The elbow of a hand-guided arm needs a fixed disc that its parking brake grips and that carries its end stop. The disc lies on a housing with eight M6 threads on a 92 mm circle, and must keep in place an 80 mm seal round a 60 mm spindle. The arm sweeps past 4 mm above the disc. The brake's two linings, each 27.4 mm wide radially, are centred 135 mm from the axis and stand 12.5 mm apart when open; the caliper's throat is at 163 mm. The stop dog has an M12 shank and a 24 mm foot, stands 104 mm from the axis and takes 8.7 kN. Customers must be able to move it round in steps of 30°. The brake holds 330 Nm. Production is 150 a year.

One steel disc can serve as brake track, stop carrier and seal retainer. It is 300 mm across, which covers the linings and stays 13 mm short of the caliper's throat.

The dog sets the thickness. In 9.53 mm plate its shank bears with 8,700 / (12 × 9.53) = 76 MPa, and the open linings keep 1.5 mm of air on each side. Twelve holes of 12.2 mm give the 30° steps, and the dog's foot ends 5 mm inside the track.

The 76 mm bore overlaps the seal's rim by 2 mm and passes the spindle. The screws are countersunk because the arm passes only 4 mm above.

The disc is laser-cut from S355 and zinc plated. The track is masked on both faces, since the linings need bare steel. Rim and stop holes have 0.5 mm chamfers.

CAD program (CadQuery, mm):

```python
"""Elbow disc."""

import cadquery as cq

T10 = 9.53
EDGE_BREAK = 0.5  # chamfer on the cut edges that a hand meets
CLEAR = {4: 4.5, 5: 5.5, 6: 6.6, 8: 9, 10: 11, 12: 13.5, 14: 15.5, 16: 18}
DISC_T = T10  # the disc also carries the stop dog
STOP_HOLES = 12
ELBOW_DOG_R = 104
FITTED_HOLE = 12.2
ELBOW_DISC_D = 300
ELBOW_DISC_BORE = 76
ELBOW_PCD = 92
ELBOW_SCREWS = 8


def countersunk(wp, d):
    return wp.cskHole(CLEAR[d], 2 * 1.12 * d, 90)


disc = (
    cq.Workplane("XY")
    .circle(ELBOW_DISC_D / 2)
    .extrude(DISC_T)
    .edges("%CIRCLE")
    .chamfer(EDGE_BREAK)
    .faces(">Z")
    .workplane()
    .hole(ELBOW_DISC_BORE)
    .faces(">Z")
    .workplane()
    .polarArray(ELBOW_DOG_R, 0, 360, STOP_HOLES)
    .hole(FITTED_HOLE)
)
disc = disc.edges("%CIRCLE").edges(cq.selectors.RadiusNthSelector(0)).chamfer(EDGE_BREAK)

result = countersunk(
    disc.faces(">Z").workplane().polarArray(ELBOW_PCD / 2, 0, 360, ELBOW_SCREWS), 6
)
```
